- Keeps rain out of a plug where its cable enters. Another piece grips the cable.
- Cable: round rubber sheath, anywhere from 11.2 to 14.4 mm thick; the seal is threaded on by hand.
- Datum: a flat ledge inside the plug, square to the cable, with a 15.5 mm hole. Heights run from it toward the outside.
- A clamping piece is pressed onto the ledge. Its underside has a recess 24.6 mm across and 1.6 mm deep. Above this its bore is 19.6 mm, narrowing to 18 mm at a height of 15.5 mm, where its teeth begin.
- Water comes along the cable from the outside: splashes, IP44.
- −25 to +40 °C, for years outdoors.
- Yearly need: 20,000.

Two leaks have to be closed: one along the sheath, whose thickness varies by 3.2 mm, and one across the ledge. One piece of moulded EPDM does both, with a thin lip for the first and a flat collar for the second. EPDM stands weather and stays elastic at −25 °C.

- **Lip:** it narrows to 10.4 mm, 0.8 mm less than the thinnest cable, so it always presses. On a 14.4 mm cable it stretches by 14.4 / 10.4, or 38%, which a wall of 1.1 to 1.4 mm allows by hand. It points outward, so water that arrives presses it onto the sheath.
- **Collar:** 23.6 mm across and 2 mm thick. The 1.6 mm recess squeezes it by 20%.
- **Room to spread:** the squeeze displaces 136 mm² x 0.4 = 54 mm³ of rubber. The 0.5 mm gap round the collar holds about 60 mm³.
- **Hole:** 15.5 mm through the collar, as in the ledge, so only the lip drags on the cable.

The model, in FreeCAD:

```python
"""Cable seal. A lip that stretches over the cable; the clamping piece presses its collar onto the plug's ledge."""

import FreeCAD as App
import Part
from FreeCAD import Vector

seal_d = 23.6
seal_t = 2
lip_l = 5
cable_d = 11.2
cable_hole = 15.5
cable_bite = 0.4


def revolved(*profile):
    """A solid of revolution about z, from (radius, z) corners."""
    points = [Vector(r, 0, z) for r, z in profile]
    face = Part.Face(Part.makePolygon(points + points[:1]))
    return face.revolve(Vector(0, 0, 0), Vector(0, 0, 1), 360)


bite_r = cable_d / 2 - cable_bite

hole, top = cable_hole / 2, seal_t + lip_l
seal = revolved((hole, 0), (seal_d / 2, 0), (seal_d / 2, seal_t), (hole + 1.2, seal_t), (bite_r + 1.1, top), (bite_r, top),
                (bite_r, top - 1), (hole, seal_t - 0.5))

result = seal
Part.show(result)
```
